Fixed body of a 130 mm wide rotary table. Heights are from the machine plate, positions from the table axis, in mm.

- Plate: four M8 bolts on a 106 square; 5 mm pins at (45, −60) and (−45, 60).
- Centre tube: seat at 59.5, spigot 53.98 × 10, six M4 screws from below on a 68 circle. It brings 1,000 N, 60 off axis.
- Gear wheel: 120 across, from 61 to 73, running in grease. Above it, a 100 × 125 × 12 seal ends at 87.
- Input unit: axis at (65.55, 0), seat at 1, nose 48.94 across up to 59, O-ring at 34; four M5 screws on 36 × 46. Its 14 mm pinion reaches 74.
- The unit must shift 0.2 either way along x, and stay put against 312 N.
- Sensor bracket: M3 screws at (−65, ±12.5), height 55.
- Grease can be topped up at the pinion.
- Low mass; 800 a year, without tooling.

With no tooling allowed and low mass wanted, I mill it from 6061-T6 billet and hollow it from below. The outer walls around the lobe are 3 mm. A 10 mm deck carries the tube, and the bracket's M3 threads run into the edge of that deck.

Above the deck, a 122.5 mm trough leaves 1.2 mm around the wheel and 1.5 mm below it, so the grease stays at the teeth. Trough, seal seat and tube seat are cut in one set-up.

The input nose gets a slot 49 mm wide and 49.4 mm long, which guides it sideways and frees it along x. An M4 jack screw in a notch at the lobe's end pushes it into mesh and takes the 312 N. The O-ring must pass that screw's hole, so a shallow flute with a 30 degree ramp keeps it clear of the thread.

An M6 hole from the lobe's side leads grease to the pinion. Beside the seal, the wall is only 2.5 mm thick at the three flats.

The part in CadQuery (millimetres):

```python
"""Housing."""

import math
import cadquery as cq

PITCH = {2: 0.4, 2.5: 0.45, 3: 0.5, 4: 0.7, 5: 0.8, 6: 1, 8: 1.25}  # ISO metric coarse
CLEAR_M4 = 4.5
EDGE = 0.5  # edge break and lead-in
SMALL_EDGE = 0.3
FINE_EDGE = 0.2
MODULE = 0.7
HELIX = 20
PINION_TEETH = 16
GEAR_TEETH = 160
GEAR_FACE = 12
MODULE_ACROSS = MODULE / math.cos(math.radians(HELIX))
INPUT_X = MODULE_ACROSS * (PINION_TEETH + GEAR_TEETH) / 2
TABLE_SEAL = (100, 125, 12)
SEAL_LEAD, SEAL_LEAD_ANGLE = 0.7, 30  # leads the seal into its bore, and the O-ring into the nose's slot
SEAL_LEAD_H = SEAL_LEAD / math.tan(math.radians(SEAL_LEAD_ANGLE))
BASE, PAD_H, HOUSING_H = 130, 39, 87
CORNER_CUT, CORNER_R, BLEND_R = 7, 2.5, 5.5
BEVEL_X = 53  # the corners beside the lobe run off at 45 degrees from here
COLLAR_D, COLLAR_EDGE = 136, 0.8
LOBE_X, LOBE_W, LOBE_R = 100, 83, 4.5
FOOT_H, FOOT_X, FOOT_Y, FOOT_R = 1, 39.5, 44, 6
MOUNT_SQUARE, MOUNT_D = 106, 9  # ISO 273 clearance for M8
BASE_DOWEL_AT, BASE_DOWEL_D = (45, -60), 5  # H7, for ISO 8734 pins
NOTCH_W, NOTCH_H, NOTCH_DEPTH, NOTCH_R = 26, 9, 4, 3
TROUGH_D, DECK_Z, DECK_T = 122.5, 59.5, 10
WALL, PAD_ROOF, HOLLOW_D, HOLLOW_R = 3, 4, 122, 5.2  # the housing is hollow under its pads and its deck
COLUMN_W = 56  # the column in that hollow holds the input block
LIGHTENING_D, LIGHTENING_TOP, LIGHTENING_AT = 10, 83, ((79, 33.3), (91, 33.3), (92, 17.5))
PINION_ROOM_D, NOSE_SLOT_TOP = 18, 61
MESH_TRAVEL = 0.2
JACK_THREAD = 4  # in the notch: sets the centre distance, 0.01 for 5 degrees, and backs the nose against the teeth's push
FLUTE_D, FLUTE_DEPTH, FLUTE_H = 10, 0.8, 7  # in the slot's wall: the O-ring goes in clear of the jack screw's tapped hole
GREASE_THREAD, GREASE_THREAD_DEPTH = 6, 8  # the fill hole leads from the lobe's back to the pinion
SEAL_Z = HOUSING_H - TABLE_SEAL[2]
HOLLOW_TOP = DECK_Z - DECK_T
JACK_Z = FOOT_H + NOTCH_H / 2
TABLE_Z = 73
SPIGOT_D = 54
TUBE_PCD, TUBE_SCREWS, TUBE_SCREW_ANGLE = 68, 6, 30
MESH_Z = TABLE_Z - GEAR_FACE / 2
NOSE_SLOT_W = 49
BLOCK_SCREWS = (36, 46)
BLOCK_SCREW_DEPTH = 11
FLUTE_X = INPUT_X + NOSE_SLOT_W / 2 + MESH_TRAVEL + FLUTE_DEPTH - FLUTE_D / 2
SENSOR_SCREW_Z = 55
BRACKET_SCREW_Y = 12.5
BRACKET_SCREW_DEPTH = 6


def drilled_depth(thread, depth):
    """The tap drill goes two pitches past the thread."""
    return depth + 2 * PITCH[thread]


def tap_drill(thread):
    return round(thread - PITCH[thread], 2)


def seal_mouth(d):
    """A slow chamfer that leads a seal into a bore of d, down from the origin."""
    return cq.Solid.makeCone(d / 2 + SEAL_LEAD, d / 2 - SEAL_LEAD, 2 * SEAL_LEAD_H, cq.Vector(0, 0, 0), cq.Vector(0, 0, -1))


def underside(z):
    """A work plane that looks down, with the product's x."""
    return cq.Workplane(cq.Plane(origin=(0, 0, z), xDir=(1, 0, 0), normal=(0, 0, -1)))


def symmetric_polygon(half):
    """A closed sketch from the points of its +y half."""
    points = [(x, -y) for x, y in half] + half[::-1]
    return cq.Sketch().polygon(points + points[:1])


def base_outline():
    half, lobe = BASE / 2, LOBE_W / 2
    side = [(-half, half - CORNER_CUT), (CORNER_CUT - half, half), (BEVEL_X, half), (BEVEL_X + half - lobe, lobe), (LOBE_X, lobe)]
    return (
        symmetric_polygon(side)
        .vertices(">>X[0] or >>X[1] or >>X[2]").fillet(CORNER_R).reset()
        .vertices(">>X[-2]").fillet(BLEND_R).reset()
        .vertices(">X").fillet(LOBE_R).reset()
    )


def collar_outline():
    return (
        cq.Sketch()
        .circle(COLLAR_D / 2)
        .rect(BASE, BASE, mode="i")
        .push([(LOBE_X / 2, 0)]).rect(LOBE_X, LOBE_W).reset()
        .clean()
        .vertices(">>X[-2]").fillet(BLEND_R).reset()
        .vertices(">X").fillet(LOBE_R).reset()
    )


def rounded_hollow(outline):
    """With the cutter's radius in its corners; the column's own corners stay sharp."""
    column_x = INPUT_X - COLUMN_W / 2
    column = cq.selectors.BoxSelector((column_x - FINE_EDGE, -BASE, -1), (column_x + FINE_EDGE, BASE, 1))
    return outline.vertices(-column).fillet(HOLLOW_R).reset()


def pad_hollow_outline():
    """Between the feet, and along both sides of the column."""
    side, lobe, column = BASE / 2 - WALL, LOBE_W / 2 - WALL, COLUMN_W / 2
    bevel = BEVEL_X + BASE / 2 - WALL * math.sqrt(2)  # x + y along the bevel's inner face
    half = [(-side, FOOT_Y), (-FOOT_X, FOOT_Y), (-FOOT_X, side), (FOOT_X, side), (FOOT_X, FOOT_Y), (bevel - FOOT_Y, FOOT_Y), (bevel - lobe, lobe),
            (LOBE_X - WALL, lobe), (LOBE_X - WALL, column), (INPUT_X - column, column)]
    return rounded_hollow(symmetric_polygon(half))


def deck_hollow_outline():
    """Inside the collar, and along both sides of the column."""
    return rounded_hollow(
        cq.Sketch()
        .circle(HOLLOW_D / 2)
        .push([((LOBE_X - WALL) / 2, 0)]).rect(LOBE_X - WALL, LOBE_W - 2 * WALL)
        .push([(INPUT_X - COLUMN_W / 2 + BASE / 2, 0)]).rect(BASE, COLUMN_W, mode="s")
        .reset()
        .clean()
    )


def lightening_holes():
    return [(x, side * y) for x, y in LIGHTENING_AT for side in (-1, 1)]


housing = (
    cq.Workplane()
    .placeSketch(collar_outline()).extrude(HOUSING_H)
    .faces(">Z").edges().chamfer(COLLAR_EDGE)
    .union(cq.Workplane().placeSketch(base_outline()).extrude(PAD_H))
)

# the underside stands clear between four feet
feet = (
    cq.Workplane()
    .rarray(2 * FOOT_X + BASE / 2, 2 * FOOT_Y + BASE / 2, 2, 2)
    .rect(BASE / 2, BASE / 2)
    .extrude(FOOT_H)
    .edges("|Z").fillet(FOOT_R)
)
housing = housing.cut(cq.Workplane().rect(3 * LOBE_X, 2 * BASE).extrude(FOOT_H).cut(feet))

# the seal's seat, the trough and the tube's seat
housing = (
    housing
    .copyWorkplane(cq.Workplane("XY", origin=(0, 0, HOUSING_H)))
    .pushPoints([(0, 0)]).hole(TABLE_SEAL[1], TABLE_SEAL[2])
    .pushPoints([(0, 0)]).cutEach(lambda loc: seal_mouth(TABLE_SEAL[1]).moved(loc), True)
    .pushPoints([(0, 0)]).hole(TROUGH_D, HOUSING_H - DECK_Z)
    .copyWorkplane(cq.Workplane("XY", origin=(0, 0, DECK_Z)))
    .pushPoints([(0, 0)]).cskHole(SPIGOT_D, SPIGOT_D + 2 * EDGE, 90, DECK_T)
    .polarArray(TUBE_PCD / 2, TUBE_SCREW_ANGLE, 360, TUBE_SCREWS).hole(CLEAR_M4, DECK_T)
)

housing = (
    housing
    .cut(cq.Workplane().placeSketch(pad_hollow_outline()).extrude(PAD_H - PAD_ROOF))
    .cut(cq.Workplane().placeSketch(deck_hollow_outline()).extrude(HOLLOW_TOP))
)

# guides the input block's nose
nose_slot = cq.Workplane(origin=(INPUT_X, 0, 0)).slot2D(NOSE_SLOT_W + 2 * MESH_TRAVEL, NOSE_SLOT_W).extrude(NOSE_SLOT_TOP)
housing = (
    housing
    .cut(nose_slot)
    .copyWorkplane(underside(FOOT_H))
    # leads the O-ring in
    .pushPoints([(INPUT_X, 0)]).cutEach(lambda loc: seal_mouth(NOSE_SLOT_W + 2 * MESH_TRAVEL).moved(loc), True)
    # leads it past the jack screw's hole, and up a ramp
    .pushPoints([(FLUTE_X, 0)]).hole(FLUTE_D, FLUTE_H)
    .copyWorkplane(underside(FOOT_H + FLUTE_H))
    .pushPoints([(FLUTE_X, 0)]).cutEach(lambda loc: seal_mouth(FLUTE_D - 2 * SEAL_LEAD).moved(loc), True)
)

notch = (
    cq.Workplane(origin=(LOBE_X, 0, 0))
    .rect(2 * NOTCH_DEPTH, NOTCH_W)
    .extrude(FOOT_H + NOTCH_H)
    .edges("|Z").fillet(NOTCH_R)
)
housing = (
    housing
    .cut(notch)
    .copyWorkplane(cq.Workplane("XY", origin=(0, 0, PAD_H)))
    .rarray(MOUNT_SQUARE, MOUNT_SQUARE, 2, 2).cskHole(MOUNT_D, MOUNT_D + 2 * EDGE, 90, PAD_H)
    .pushPoints([BASE_DOWEL_AT, (-BASE_DOWEL_AT[0], -BASE_DOWEL_AT[1])])
    .cskHole(BASE_DOWEL_D, BASE_DOWEL_D + 2 * SMALL_EDGE, 90, PAD_H)
)

block_screws = [(INPUT_X + i * BLOCK_SCREWS[0] / 2, j * BLOCK_SCREWS[1] / 2) for i in (-1, 1) for j in (-1, 1)]
housing = (
    housing
    .copyWorkplane(underside(FOOT_H))
    .pushPoints(lightening_holes()).hole(LIGHTENING_D, LIGHTENING_TOP - FOOT_H)
    .pushPoints([(INPUT_X, 0)]).hole(PINION_ROOM_D, SEAL_Z - FOOT_H)
    .pushPoints(block_screws).cboreHole(tap_drill(5), 5, BLOCK_SCREW_DEPTH, drilled_depth(5, BLOCK_SCREW_DEPTH))
)

# the jack screw, the grease hole and the sensor bracket's screws
housing = (
    housing
    .copyWorkplane(cq.Workplane("YZ", origin=(LOBE_X - NOTCH_DEPTH, 0, JACK_Z)))
    .pushPoints([(0, 0)]).hole(JACK_THREAD, LOBE_X - NOTCH_DEPTH - INPUT_X)
    .copyWorkplane(cq.Workplane("ZX", origin=(INPUT_X, LOBE_W / 2, MESH_Z)))
    .pushPoints([(0, 0)]).cboreHole(tap_drill(GREASE_THREAD), GREASE_THREAD, GREASE_THREAD_DEPTH, LOBE_W / 2)
    .copyWorkplane(cq.Workplane("ZY", origin=(-BASE / 2, 0, SENSOR_SCREW_Z)))
    .pushPoints([(0, -BRACKET_SCREW_Y), (0, BRACKET_SCREW_Y)])
    .cboreHole(tap_drill(3), 3, BRACKET_SCREW_DEPTH, drilled_depth(3, BRACKET_SCREW_DEPTH))
)

result = housing
```
